- Outer body of a small quadcopter. It joins the hub above to the battery carrier below and stores four folded arms.
- Datum: lower end, where a 67 mm cap meets it. Angles count from the first arm.
- Hub: spigot 63.7 mm across and 19.5 long, under a 67 mm flange at height 161.
- Arms, every 90°: hinge 17 from the axis at height 143, arm 6.5 thick. Folded down, a 19.5 mm motor and a 100 × 13 propeller lie centred at height 55.5, within the 67 mm outline.
- Carrier: M3 screws at height 35, at 67° and every 90° on.
- Leg collar, bore 67.5: four sprung barbs midway between the arms, 5 wide, 2.5 high, at height 39.3.
- Lock slide: 4.2 mm neck at height 138.4. It swings from 32° to 47° and must be stopped at both ends.
- Hard landing: 98 N through the four screws. Rain, -10 to +50 °C.
- 250 a year.

The arms decide this part: each needs an opening in the outline of a folded arm, and what remains must still join the two ends.

I take phenolic laminate tube, 67 mm outside with a 1.5 mm wall, sawn to 161 mm. It has about half the density of aluminium and needs no mould. Every opening is a straight cut from outside.

Each slot has three widths. It is 9.5 mm at the arm, 14.5 × 104 at the blades, which leaves 2 mm at each tip, and 23.5 round at the motor, 2 mm clear all round. Between the motor openings four strips remain, each 28 mm wide. Under 98 N they see 98 ÷ (4 × 28 × 1.5) = 0.6 MPa, and the screw holes about 5 MPa in bearing.

The barbs drop into windows of 7 × 3.6 mm with flat sills. The lock slide's slot is 12.8 mm long, so its ends are the stops. Only 3.5 mm of tube closes each blade slot below, and the carrier must back it up.

The part in FreeCAD (millimetres):

```python
"""Body tube."""

import math
import FreeCAD as App
import Part
from FreeCAD import Vector

BODY_R = 33.5
BORE_R = 32  # tube wall 1.5
TUBE_Z = 34
BAND_Z = 195
DIAGONALS = (45, 135, 225, 315)
ARM_Z = 177
MOTOR_R = 104.5
HINGE_R = 17  # lays the folded motor in the slot's round opening
ROOT_DOWN = 5
FOLDED_Z = ARM_Z - (MOTOR_R - HINGE_R)
SLOT_TOP_Z, SLOT_W = 181.2, 9.5
BLADE_SLOT_L, BLADE_SLOT_W = 104, 14.5
MOTOR_SLOT_D = 23.5
CATCH_Z, CATCH_W, CATCH_H, CATCH_CORNER = 74, 7, 3.6, 1.3  # flat-silled windows for the collar's tongues
STUD_Z = 69
STUD_A = 67
PLATE_Z = ARM_Z - ROOT_DOWN
LIP_Z = 169.5
M3_CLOSE = 3.2
RING_KICK = 15
RING_T = 2.4
RING_Z = (LIP_Z + PLATE_Z - RING_T) / 2
LUG_A = 32
LUG_H = 5.7
SLIDE_Z = RING_Z + LUG_H / 2
NECK_D = 4.2
NECK_SLOT = 4.6

ORIGIN = Vector(0, 0, 0)
AXIS = Vector(0, 0, 1)


def polar(radius, angle):
    return radius * math.cos(math.radians(angle)), radius * math.sin(math.radians(angle))


def slot_face(start, end, width):
    """A round-ended slot across the x axis; start and end are the centres of its ends."""
    along = (end - start).normalize()
    cap = along * (width / 2)
    side = Vector(1, 0, 0).cross(along) * (width / 2)
    return Part.Face(Part.Wire([
        Part.LineSegment(start + side, end + side).toShape(),
        Part.Arc(end + side, end + cap, end - side).toShape(),
        Part.LineSegment(end - side, start - side).toShape(),
        Part.Arc(start - side, start - cap, start + side).toShape(),
    ]))


def arm_slot():
    """The shape of a folded arm with its motor and propeller, right through the tube along x."""
    x = -2 * BODY_R
    length = 4 * BODY_R
    z = FOLDED_Z - TUBE_Z
    reach = (BLADE_SLOT_L - BLADE_SLOT_W) / 2
    blade = slot_face(Vector(x, 0, z - reach), Vector(x, 0, z + reach), BLADE_SLOT_W)
    motor = Part.makeCylinder(MOTOR_SLOT_D / 2, length, Vector(x, 0, z), Vector(1, 0, 0))
    arm = slot_face(Vector(x, 0, z + SLOT_W / 2), Vector(x, 0, SLOT_TOP_Z - TUBE_Z - SLOT_W / 2), SLOT_W)
    through = Vector(length, 0, 0)
    return blade.extrude(through).fuse([motor, arm.extrude(through)]).removeSplitter()


def catch_window():
    corner = Vector(0, -CATCH_W / 2, CATCH_Z - TUBE_Z - CATCH_H / 2)
    window = Part.makeBox(2 * BODY_R, CATCH_W, CATCH_H, corner)
    return window.makeFillet(CATCH_CORNER, [e for e in window.Edges if e.Length > BODY_R])


def neck_slot():
    """Seen along the first diagonal; its ends stop the lock slide."""
    half = math.degrees(math.asin(NECK_D / 2 / BODY_R))
    start, end = (polar(BODY_R, LUG_A + turn - DIAGONALS[0])[1] for turn in (-half, RING_KICK + half))
    z = SLIDE_Z - TUBE_Z
    slot = slot_face(Vector(0, start + NECK_SLOT / 2, z), Vector(0, end - NECK_SLOT / 2, z), NECK_SLOT)
    return slot.extrude(Vector(2 * BODY_R, 0, 0))


tube = Part.makeCylinder(BODY_R, BAND_Z - TUBE_Z).cut(Part.makeCylinder(BORE_R, BAND_Z - TUBE_Z))
for angle in (0, 90):
    tube = tube.cut(arm_slot().rotated(ORIGIN, AXIS, angle))
for angle in DIAGONALS:
    tube = tube.cut(catch_window().rotated(ORIGIN, AXIS, angle))
tube = tube.cut(neck_slot().rotated(ORIGIN, AXIS, DIAGONALS[0]))
for i in range(4):
    angle = STUD_A + 90 * i
    base = Vector(*polar(BORE_R - 4, angle), STUD_Z - TUBE_Z)
    tube = tube.cut(Part.makeCylinder(M3_CLOSE / 2, 8, base, Vector(*polar(1, angle), 0)))

result = tube.removeSplitter()
Part.show(result)
```
